This piece turns with the base of a small robot arm and holds the shoulder servo lying on its side.

Datum: the shoulder output's axis (z), at the underside of the servo's ears.
- Servo body: x = -30.3 to 10.1, y = ±10, down to z = -26.7.
- Ear screws: M3 at x = -34.85 and 14.65, y = ±5.
- Base horn below: a flat disc of 20 mm at y = -15, centred at x = 0, z = -15. Four M3 threads on a 14 mm circle, and a screw in the middle.
- The arm also pivots behind the servo, on a screw in line with the output. It needs an M3 thread in a face at z = -34.5.
- The arm's bracket swings 44 mm from the axis; stay inside that. Four screws through its back, at z = -5 and -15, reach in to 38 mm. The bracket's middle swings only from -22° to 158°, counted from +x towards +y.
- Load: 0.8 N m about the output, and 1.8 N m when the arm is blocked and the servo stalls. Low weight matters.
- Misty air; 20 a year.

Three faces have to be held true to one another: the servo's ears, the base horn and the rear pivot. One channel of 2 mm 5052 aluminium, laser cut and bent, joins them at little weight. It is anodised against the damp.

The wall lies on the horn, its inner face 3 mm from the servo. The horn's button-headed screws, 1.65 mm high, fit in that gap. Two short tabs at the ends reach under the ears, and the sheet between them is cut away for the servo's body. The rear flange is 22 mm wide with a round end. Its 4.2 mm hole takes a pressed-in M3 standoff, as 2 mm of sheet hold too little thread.

Beside the horn's screw holes at least 17.7 mm of wall remain. The full 0.8 N m there gives 68 MPa, under half the alloy's yield. A stall's 1.8 N m gives at most 153 MPa, about 79% of the 193 MPa at which 5052-H32 typically yields: the wall holds, with little to spare. The channel is 58 mm long, and its farthest corner is 42 mm from the axis. The tips of the bracket's screws would strike the wall's end there, at about 200°, but with their nuts they stop almost 30° short of it.

CAD program (FreeCAD, mm):

```python
"""Shoulder cradle."""

import math
import FreeCAD as App
import Part
from FreeCAD import Vector

SIDES = (1, -1)
SHEET, BEND_R = 2, 2
CLEAR = {2.5: 2.7, 3: 3.4, 4: 4.5, 5: 5.5, 6: 6.6, 8: 8.4}  # clearance holes
STANDOFF_D = 4.2
SERVO_ENDS = (-30.3, 10.1)
SERVO_W = 20
SERVO_MID = sum(SERVO_ENDS) / 2
SERVO_HOLES = [(SERVO_MID + end * 49.5 / 2, side * 5) for end in SIDES for side in SIDES]
SERVO_WINDOW = (SERVO_ENDS[1] - SERVO_ENDS[0] + 0.6, SERVO_W + 0.6)
HORN_PCD = 14
HUB_HOLE = 6
CRADLE_ENDS, CRADLE_WALL, CRADLE_TAB, CRADLE_BACK, CRADLE_HUB_Z, IDLER_R = (-39, 19), 15, 10, -34.5, -15, 11


def polar(r, angle):
    return r * math.cos(math.radians(angle)), r * math.sin(math.radians(angle))


def hub_holes(pcd):
    return [polar(pcd / 2, 45 + 90 * k) for k in range(4)]


def rod(d, z0, z1, at=(0, 0)):
    return Part.makeCylinder(d / 2, abs(z1 - z0), Vector(*at, min(z0, z1)))


def edges_at(shape, y, length):
    """The straight edges of this length whose middle is at y."""
    return [e for e in shape.Edges if abs(e.CenterOfMass.y - y) < 0.01 and abs(e.Length - length) < 0.01]


def hub_pattern(centre, pcd, depth):
    """Four M3 clearance holes round a middle one, along y, through a sheet that lies within depth of the centre."""
    start, along = centre - Vector(0, depth, 0), Vector(0, 1, 0)
    holes = [Part.makeCylinder(HUB_HOLE / 2, 2 * depth, start, along)]
    for x, z in hub_holes(pcd):
        holes.append(Part.makeCylinder(CLEAR[3] / 2, 2 * depth, start + Vector(x, 0, z), along))
    return holes


def servo_cradle():
    """A channel round the servo: a wall at -y, two tabs under its ears and a flange for the idler."""
    x0, x1 = CRADLE_ENDS
    outside, inside = -CRADLE_WALL, SHEET - CRADLE_WALL
    bend = SHEET + BEND_R + 1

    section = [
        (CRADLE_TAB, 0),
        (outside, 0),
        (outside, CRADLE_BACK),
        (IDLER_R + 1, CRADLE_BACK),
        (IDLER_R + 1, CRADLE_BACK + SHEET),
        (inside, CRADLE_BACK + SHEET),
        (inside, -SHEET),
        (CRADLE_TAB, -SHEET),
    ]
    points = [Vector(x0, y, z) for y, z in section]
    cradle = Part.Face(Part.makePolygon(points + points[:1])).extrude(Vector(x1 - x0, 0, 0))
    cradle = cradle.makeFillet(BEND_R + SHEET, edges_at(cradle, outside, x1 - x0))
    cradle = cradle.makeFillet(BEND_R, edges_at(cradle, inside, x1 - x0))
    cradle = cradle.makeFillet(2, edges_at(cradle, CRADLE_TAB, SHEET))

    window = Part.makeBox(SERVO_WINDOW[0], 3 * CRADLE_WALL, 2 * bend,
                          Vector(SERVO_MID - SERVO_WINDOW[0] / 2, -1.5 * CRADLE_WALL, -bend))
    cradle = cradle.cut(window)

    a = Vector(-IDLER_R, -2 * CRADLE_WALL, CRADLE_BACK)
    b = Vector(IDLER_R, -2 * CRADLE_WALL, CRADLE_BACK)
    c = Vector(IDLER_R, 0, CRADLE_BACK)
    top = Vector(0, IDLER_R, CRADLE_BACK)
    d = Vector(-IDLER_R, 0, CRADLE_BACK)
    outline = Part.Wire([
        Part.LineSegment(a, b).toShape(),
        Part.LineSegment(b, c).toShape(),
        Part.Arc(c, top, d).toShape(),
        Part.LineSegment(d, a).toShape(),
    ])
    flange = Part.Face(outline).extrude(Vector(0, 0, bend))
    around = Part.makeBox(-3 * x0, 3 * CRADLE_WALL, bend, Vector(1.5 * x0, -1.5 * CRADLE_WALL, CRADLE_BACK))
    cradle = cradle.cut(around.cut(flange))
    cradle = cradle.cut(rod(STANDOFF_D, CRADLE_BACK, CRADLE_BACK + bend))

    for at in SERVO_HOLES:
        cradle = cradle.cut(rod(CLEAR[3], -SHEET, 0, at))
    return cradle


cradle = servo_cradle()
for hole in hub_pattern(Vector(0, -CRADLE_WALL, CRADLE_HUB_Z), HORN_PCD, SHEET + 1):
    cradle = cradle.cut(hole)

result = cradle.removeSplitter()
Part.show(result)
```
